Each side of a drop-down oven door has a crank pin, 6 mm thick, 22 mm from the door's pivot. With the door shut it stands at 110° from forward, and with the door open by 90° at 20°. Design the part that leads from this pin to a coil spring and also stops the open door. A fixed 6 mm guide pin stands 46.5 mm behind the shut crank pin, at its height. The spring has 1.2 mm wire and pulls 21 to 29 N; shut, its hook has to bear 97.1 mm behind the crank pin. The pivot's 10 mm head lies in the same plane, and there are 2.6 mm of room across. A hand on the open door brings 154 N into the part. It sits in warm air; 40,000 a year.

The crank pin swings while the guide pin stands still, so the link needs an eye for the first and a slot for the second. Their distance grows from 46.5 mm shut to 75.8 mm open. The slot ends exactly there, and that end stops the door. At its other end it has 2 mm to spare, so the shut door rests on its seal and not on the link.

I stamp it from 2 mm DC01, with eye, slot and outline in one stroke, then tumble and zinc-plate it. The body is 13 mm wide. Beside the 6.2 mm holes 13.6 mm² remain, so 154 N gives 11 MPa.

With the door open, the link's centre line passes 11 mm from the pivot. At full width it would foul the pivot's head by 0.5 mm, so I waist it to 9 mm, 19 mm from the eye, which leaves 1.5 mm. A narrower tongue ends in a 2.2 mm hole for the spring's hook.

The part in build123d (millimetres):

```python
"""Spring link. Leads from the arm's crank to the spring; the end of its slot stops the open door, and its waist then clears the pivot's head. The origin is in the crank's eye."""

import math
from build123d import *

HINGE_T = 2
DOOR_SWING = 90
PIVOT_Y, PIVOT_Z = 222, 106  # the door's pivot in the oven, where y runs forward and z up
CRANK = 22
CRANK_ANGLE = 110
GUIDE_Y = 168
LINK_W = 13
LINK_BODY = 77
LINK_EYE = 96
WAIST_W = 9
WAIST_Y = 19
WAIST_R = 30
TONGUE_W = 8.5
HOOK_HOLE = 2.2
CRANK_Z = PIVOT_Z + CRANK * math.sin(math.radians(CRANK_ANGLE))
PIN_D = 6
PIN_HOLE = 6.2


def span(middle, size):
    return middle - size / 2, middle + size / 2


def link_reach(door_angle):
    """From the crank pin to the guide pin, with the door so far open."""
    a = math.radians(CRANK_ANGLE - door_angle)
    return math.hypot(PIVOT_Y + CRANK * math.cos(a) - GUIDE_Y, PIVOT_Z + CRANK * math.sin(a) - CRANK_Z)


with BuildPart() as link:
    with BuildSketch(Plane.YZ):
        for length, width in ((LINK_BODY, LINK_W), (LINK_EYE, TONGUE_W)):
            with Locations((-length / 2, 0)):
                SlotCenterToCenter(length, width)
        with Locations(*[(-WAIST_Y, z) for z in span(0, WAIST_W + 2 * WAIST_R)]):
            Circle(WAIST_R, mode=Mode.SUBTRACT)
        Circle(PIN_HOLE / 2, mode=Mode.SUBTRACT)
        near, far = link_reach(0) - 2, link_reach(DOOR_SWING) - (PIN_HOLE - PIN_D) / 2
        with Locations((-(near + far) / 2, 0)):
            SlotCenterToCenter(far - near, PIN_HOLE, mode=Mode.SUBTRACT)
        with Locations((-LINK_EYE, 0)):
            Circle(HOOK_HOLE / 2, mode=Mode.SUBTRACT)
    extrude(amount=HINGE_T / 2, both=True)

result = link.part
```
